Each landing skid of our drone is made of two tubes that meet end to end in the middle. Design the piece that joins them from inside. Zero is the middle of the joint.

The tubes are 30 mm outside and 24 mm inside, and their ends stand 0.5 mm to each side of zero. Each has one 6.6 mm hole in its upper wall, 30 mm from zero, for an M6 x 12 button-head screw. The depot must be able to part the skid with a hex key, and nobody can reach inside the tube.

Worst case: the loaded drone, 170 kg, stands with one skid on a stone right under the joint. That puts 834 N there, with the skid held 350 mm to either side. Mud and water get in. 300 a year.

At the gap between the tubes the splice alone carries the bending: 417 N x 0.35 m = 146 N m. I turn it from thick 6061 tube, 23.7 mm outside, so that it slides into the 24 mm bores with 0.15 mm all round. With a 12 mm bore its modulus is 1,220 mm³, which gives 120 MPa. Even if it carried everything at the screw holes too, the stress there would be about 150 MPa, against a yield near 275 MPa.

The wall is 5.85 mm thick, enough for an M6 thread, so no nut is needed inside. The two threads lie at ±30 mm, in one wall only. The piece is 100 mm long and reaches about two diameters into each tube, which keeps the joint straight. Chamfers of 1 mm lead it in, and the open bore lets water through and saves mass.

CAD program (build123d, mm):

```python
"""Skid splice: z runs along the skid from the middle of the joint, and y points up."""

from build123d import *

LEG_D = 30
SPLICE_D, SPLICE_BORE, SPLICE_L, SPLICE_SCREW = 23.7, 12, 100, 30
DOWN = (Align.CENTER, Align.CENTER, Align.MAX)


def half_section(points, plane=Plane.XZ):
    """The half section of a turned piece, from (radius, height) corners."""
    with BuildSketch(plane) as section:
        Polygon(*points, align=None)
    return section.sketch


def bore(d, depth):
    """A hole down from each current location."""
    Cylinder(d / 2, depth, align=DOWN, mode=Mode.SUBTRACT)


SPLICE_OUTSIDE = [(SPLICE_D / 2 - 1, -SPLICE_L / 2), (SPLICE_D / 2, 1 - SPLICE_L / 2), (SPLICE_D / 2, SPLICE_L / 2 - 1), (SPLICE_D / 2 - 1, SPLICE_L / 2)]

with BuildPart() as splice:
    revolve(half_section([(SPLICE_BORE / 2, -SPLICE_L / 2), *SPLICE_OUTSIDE, (SPLICE_BORE / 2, SPLICE_L / 2)]))
    with Locations([Pos(0, LEG_D / 2, z) * Rot(-90, 0, 0) for z in (-SPLICE_SCREW, SPLICE_SCREW)]):
        bore(6, LEG_D / 2)

result = splice.part
```
